A desk trainer needs a body, 300 a year, that holds its motor and stands loose on its underside or, shaft up, on its rear. Measured from the middle of the motor's front face, seen from the front: the can is 27.7 mm across and 32.6 long, with a 10 mm boss 2 high and M2.5 threads 8 either side; its encoder ends 42.6 back, and a 13.9 wide plug enters it from above, 2 left and 37.2 back; a board with four screw holes on a 33 mm square lies 25 up, centred 22 back, its solder tails 1.2 below; a USB plug's grip starts 21 left, underside 23.6 up; a 39.6 by 40 by 1.8 cover, its corners cut off by 1.5, sits centred 1 low, outer face 44.8 back, with screws at (17, 16.2) and (-17, -18.2). Board and cover are held by 2 by 6 mm tapping screws. A 39 mm disc turns in front, reversals give 8.6 mN m, and the can may reach 60 °C.

The body has to locate a warm motor and carry a board above it. At 300 a year a mould doesn't pay, so it is printed in PETG, which bears 60 °C, front face down and without supports.

- The 3 mm front wall takes the boss in a 10.3 mm hole and the two motor screws. A 28.3 mm pocket, 12 mm deep on four webs, steadies the can and leaves the rest of it in air.
- Five floor slots and the 21.4 mm wide top notch let air through; the notch also passes the plug.
- The room's corners are cut off by 9.3 mm, which leaves thick corners for the board and cover screws.
- The top lies 24 mm over the shaft, so 1 mm pads carry the board and the USB grip clears the edge chamfer. A 1.4 mm well makes room for the tails; its 45-degree rear edges print unsupported.
- Two runners set the shaft 24.8 mm high, and the disc clears the table by 5.3 mm. The rear rim stands 0.2 mm beyond the cover.

CAD program (CadQuery, mm):

```python
"""Housing. Its origin is on the table, under the middle of its front face; x points right seen from the front, y back, z up.
The middle of the motor's front face is at (0, 3, 24.8)."""

import cadquery as cq

WIDTH, HEIGHT, LENGTH = 45.6, 48, 48
CHAMFER, BLEND = 2.4, 1.5  # front and long edges; the long chamfers run out in blends
RIM, RIM_CORNER = 2.6, 4.5  # rear rim that the unit stands on with its shaft upright
FOOT_X, FOOT_Z, FOOT_R = 16.1, 16.7, 7  # its four round corners stand a little proud of the sides
RUNNER_X, RUNNER_R, RUNNER_H = 15.2, 6.7, 0.8  # two round runners underneath
FRONT_WALL, WALL, TOP_WALL, ROOM_CORNER = 3, 2.8, 4.8, 9.3
POCKET_PLAY, POCKET_DEPTH, WEB = 0.3, 12, 1.8  # motor pocket, on four webs
NOTCH_W = 21.4  # cable notch in the top wall
NOTCH_L = 14.4  # it runs on under the sockets' solder tails
PAD_W, PAD_L, PAD_H, PAD_RAMP = 3.6, 3, 1, 0.8  # four pads under the board's corners lift a USB plug's grip clear of the housing
WELL_HALF, WELL_DIAGONAL, WELL_DEPTH = 17, 28.8, 1.4  # well for all solder tails, the open pad row and the parts under the board
VENTS, VENT_PITCH, VENT_W, VENT_L, VENT_Y = 5, 4, 2, 18, 25  # cooling air comes in between the runners and leaves by the notch
PILOT_D, PILOT_DEPTH = 1.6, 5.4  # for the board's and the lid's screws
BOSS_PLAY, SCREW_HOLE_D, LEAD_IN = 0.3, 2.7, 0.6  # motor face
AXIS_Z = RUNNER_H + HEIGHT / 2
TOP_Z = RUNNER_H + HEIGHT
BOARD_Z = TOP_Z + PAD_H
ROOM_W, ROOM_H, ROOM_DROP = WIDTH - 2 * WALL, HEIGHT - WALL - TOP_WALL, (TOP_WALL - WALL) / 2
LID_T = 1.8
LID_SUNK = 0.2
LID_CORNER = 1.5
LID_SCREW_INSET = 3
LID_Y = LENGTH - LID_SUNK
LID_SCREWS = [(side * (ROOM_W / 2 - LID_SCREW_INSET), side * (ROOM_H / 2 - LID_SCREW_INSET) - ROOM_DROP) for side in (-1, 1)]
CAN_D = 27.7
BOSS_D = 10
MOTOR_SCREW_X = 8
BOARD_Y = 25
HOLE_PITCH = 33
BOARD_SCREW_D = 2
BOARD_HOLES = [(x * HOLE_PITCH / 2, y * HOLE_PITCH / 2) for y in (-1, 1) for x in (-1, 1)]


def across(y):
    """A section of the housing at y, centred on the shaft; its normal points to the front."""
    return cq.Workplane("XZ", origin=(0, y, AXIS_Z))


def room_outline(corner):
    """The section of the motor's room, about the shaft, with its corners cut off."""
    return cq.Sketch().push([(0, -ROOM_DROP)]).rect(ROOM_W, ROOM_H).reset().vertices().chamfer(corner).reset()


def lead_in(y, radius, length):
    """A cone about the shaft that widens a bore of this radius at its rear end, at y."""
    return cq.Workplane(
        obj=cq.Solid.makeCone(radius + length, radius, length, cq.Vector(0, y, AXIS_Z), cq.Vector(0, -1, 0))
    )


housing = (
    cq.Workplane("XY", origin=(0, 0, RUNNER_H))
    .box(WIDTH, LENGTH, HEIGHT, centered=(True, False, False))
    .edges("|Y or <Y")
    .chamfer(CHAMFER)
)
outline = cq.Sketch().rect(WIDTH, HEIGHT).vertices().chamfer(CHAMFER).reset().vertices().fillet(BLEND).reset()
housing = housing.intersect(across(0).placeSketch(outline).extrude(-LENGTH))

# Rear rim
rim = cq.Sketch().rect(WIDTH, HEIGHT).vertices().chamfer(RIM_CORNER).reset()
housing = housing.cut(
    across(LENGTH).rect(WIDTH + 2, HEIGHT + 2).extrude(RIM).cut(across(LENGTH).placeSketch(rim).extrude(RIM))
)
housing = housing.union(across(LENGTH).rarray(2 * FOOT_X, 2 * FOOT_Z, 2, 2).circle(FOOT_R).extrude(RIM))

# Runners, chamfered like the front edge
for x in (-RUNNER_X, RUNNER_X):
    housing = housing.union(
        cq.Workplane("XY", origin=(x, 0, RUNNER_R))
        .polyline([(0, 0), (RUNNER_R - CHAMFER, 0), (RUNNER_R, CHAMFER), (RUNNER_R, LENGTH - RIM), (0, LENGTH - RIM)])
        .close()
        .revolve(360, (0, 0, 0), (0, 1, 0))
    )

# Room for the motor, entered from the rear, and its vents
housing = housing.cut(across(LENGTH).placeSketch(room_outline(ROOM_CORNER)).extrude(LENGTH - FRONT_WALL))
housing = housing.cut(
    cq.Workplane("XY", origin=(0, VENT_Y, RUNNER_H))
    .rarray(VENT_PITCH, 1, VENTS, 1)
    .slot2D(VENT_L, VENT_W, 90)
    .extrude(WALL)
)

# Rebate for the lid, which lies on the room's four corners
housing = housing.cut(across(LENGTH).placeSketch(room_outline(LID_CORNER)).extrude(LID_SUNK + LID_T))
housing = (
    housing.copyWorkplane(cq.Workplane("ZX", origin=(0, LID_Y - LID_T, AXIS_Z)))
    .pushPoints([(z, x) for x, z in LID_SCREWS])
    .cskHole(PILOT_D, BOARD_SCREW_D + 0.2, 90, PILOT_DEPTH)
)

# Motor pocket
pocket_r = CAN_D / 2 + POCKET_PLAY
pocket = (
    cq.Sketch()
    .circle(pocket_r + WEB)
    .rect(WIDTH - WALL, WEB)
    .rect(WEB, HEIGHT - WALL)
    .circle(pocket_r, mode="s")
    .clean()
)
housing = housing.union(across(FRONT_WALL).placeSketch(pocket).extrude(-POCKET_DEPTH))
housing = housing.cut(lead_in(FRONT_WALL + POCKET_DEPTH, pocket_r, LEAD_IN))

# Face for a 365 motor: the boss centres it, two M2.5 screws hold it
boss_r = (BOSS_D + BOSS_PLAY) / 2
housing = housing.cut(
    across(0)
    .circle(boss_r)
    .pushPoints([(-MOTOR_SCREW_X, 0), (MOTOR_SCREW_X, 0)])
    .circle(SCREW_HOLE_D / 2)
    .extrude(-FRONT_WALL)
)
housing = housing.cut(lead_in(FRONT_WALL, boss_r, LEAD_IN / 2))

# Top wall: cable notch, well under the board, pads with their pilot holes
housing = housing.cut(
    cq.Workplane("XY", origin=(0, LENGTH - NOTCH_L, TOP_Z - TOP_WALL))
    .box(NOTCH_W, NOTCH_L, TOP_WALL, centered=(True, False, False))
)
well = (
    cq.Workplane("XY", origin=(0, BOARD_Y, TOP_Z))
    .polygon(4, 2 * WELL_DIAGONAL)
    .extrude(-WELL_DEPTH)
    .intersect(
        cq.Workplane("XY", origin=(0, BOARD_Y - WELL_HALF + LENGTH / 2, TOP_Z))
        .rect(2 * WELL_HALF, LENGTH)
        .extrude(-WELL_DEPTH)
    )
)
housing = housing.cut(well)
for x, y in BOARD_HOLES:
    housing = housing.union(
        cq.Workplane("YZ", origin=(x, BOARD_Y + y, TOP_Z))
        .polyline([(-PAD_L / 2 - PAD_RAMP, 0), (PAD_L / 2, 0), (PAD_L / 2, PAD_H), (-PAD_L / 2, PAD_H)])
        .close()
        .extrude(PAD_W / 2, both=True)
    )
housing = (
    housing.copyWorkplane(cq.Workplane("XY", origin=(0, BOARD_Y, BOARD_Z)))
    .pushPoints(BOARD_HOLES)
    .hole(PILOT_D, PILOT_DEPTH)
)

result = housing
```
